- Use: top, ends and back of the hollow beam of a vacuum fork. The beam carries six tines on a robot's hand.
- Datum: tool flange face and axis; x along the tines, y to the right, looking along x.
- Hub plate: 410 mm wide, 138 high, at x = 24 to 43; it forms the middle of the back. Five M6 threads in its top edge, at y = 0, ±55 and ±160, locate the hood.
- Tine bar: 15.9 mm thick, its front at x = 176. Twelve M6 threads in its top edge, 48 mm to each side of tines at y = ±157.5, ±472.5 and ±787.5. It slides in from the front.
- A floor sheet closes the beam 144 mm below the top.
- A hose inlet with an M25 stud enters at x = 74, y = 75.
- Fork and board together may weigh at most 120 kg, so every kilogram counts.
- 300 a year.

Light and stiff means a closed box here, and folding most of it from one sheet saves welds. I use 3.04 mm 5052 aluminium, which bends and welds well, with 4 mm inside radii.

The top is 1,750 mm long. It is 152 mm deep in the middle, where the hand holds the beam, and 84 at the ends, where only the outer tines are left to carry. Four flanges fold down: one at each end and one along each sloping half of the back. Each makes the wall 144 mm high. They stop short of one another at the corners, so no bend runs into the next.

The back stays open for the hub plate, and the front for the tine bar. Holes of 6.6 mm match the seventeen M6 threads, and a 28 mm hole passes the inlet's stud. All holes are cut with the outline, before bending.

The part in FreeCAD (millimetres):

```python
"""Beam hood, drawn upside down: z = 0 is the outer face of the top, 72 above the tool flange's axis, and z points down into the beam. x and y run from the flange's face and axis."""

import FreeCAD as App
import Part
from FreeCAD import Vector


def grid(xs, ys):
    return [(x, y) for x in xs for y in ys]


FEED_T = 24
BEAM_TOP, BEAM_UNDER, BEAM_FRONT, BEAM_END_REAR, BEAM_HALF, HUB_HALF = 72, -72, 176, 92, 875, 205
SKIN_T, SKIN_R, HUB_T, BAR_T = 3.04, 4, 19.05, 15.88
BEND_SET = SKIN_T + SKIN_R
WING_SLOPE = (BEAM_END_REAR - FEED_T) / (BEAM_HALF - HUB_HALF)
WING = [(FEED_T + BEND_SET + WING_SLOPE * (y - HUB_HALF), y) for y in (HUB_HALF + 1.2, BEAM_HALF - BEND_SET - 2)]
WALL_H = BEAM_TOP - BEAM_UNDER - BEND_SET
BEAM_END = [(BEAM_END_REAR + BEND_SET + 2, BEAM_HALF - BEND_SET), (BEAM_FRONT, BEAM_HALF - BEND_SET)]
HOOD_HALF = [BEAM_END[1], BEAM_END[0], WING[1], WING[0], (WING[0][0] + 2, HUB_HALF + 1.2), (WING[0][0] + 2, HUB_HALF - 3), (FEED_T, HUB_HALF - 3)]
HOOD_EDGES = [(BEAM_END[1], BEAM_END[0]), (WING[1], WING[0])]
HOOD_EDGES += [((b[0], -b[1]), (a[0], -a[1])) for a, b in HOOD_EDGES]
TINE_PITCH = 315
TINES = 6
TINE_AT = [TINE_PITCH * (k - (TINES - 1) / 2) for k in range(TINES)]
BAR_SCREWS = [(BEAM_FRONT - BAR_T / 2, y + dy) for y in TINE_AT for dy in (-48, 48)]
HOSE_INLET, HUB_SCREWS = (74, 75), grid((FEED_T + HUB_T / 2,), (-160, -55, 0, 55, 160))
CORNERS = HOOD_HALF + [(x, -y) for x, y in HOOD_HALF[::-1]]
CUTOUTS = [(x, y, 6.6) for x, y in BAR_SCREWS + HUB_SCREWS] + [(*HOSE_INLET, 28)]


def outline(points):
    """A face from its corner points."""
    return Part.Face(Part.makePolygon(points + points[:1]))


def flange(a, b):
    """A flange folded up by a right angle along the edge from a to b: its bend and its wall."""
    a, b = Vector(*a, 0), Vector(*b, 0)
    along = (b - a).normalize()
    out = along.cross(Vector(0, 0, 1))
    thick = Vector(0, 0, SKIN_T)
    root = outline([a, b, b + thick, a + thick])
    bend = root.revolve(a + Vector(0, 0, BEND_SET), along * -1, 90)
    foot = out * SKIN_R + Vector(0, 0, BEND_SET)
    height = Vector(0, 0, WALL_H)
    upright = outline([a + foot, b + foot, b + foot + height, a + foot + height])
    return [bend, upright.extrude(out * SKIN_T)]


# flat base on z = 0 with cut-outs, and flanges folded up from its edges
base = outline([Vector(x, y, 0) for x, y in CORNERS]).extrude(Vector(0, 0, SKIN_T))
base = base.cut([Part.makeCylinder(d / 2, SKIN_T + 2, Vector(x, y, -1)) for x, y, d in CUTOUTS])
flanges = [piece for a, b in HOOD_EDGES for piece in flange(a, b)]

result = base.multiFuse(flanges).removeSplitter()
Part.show(result)
```
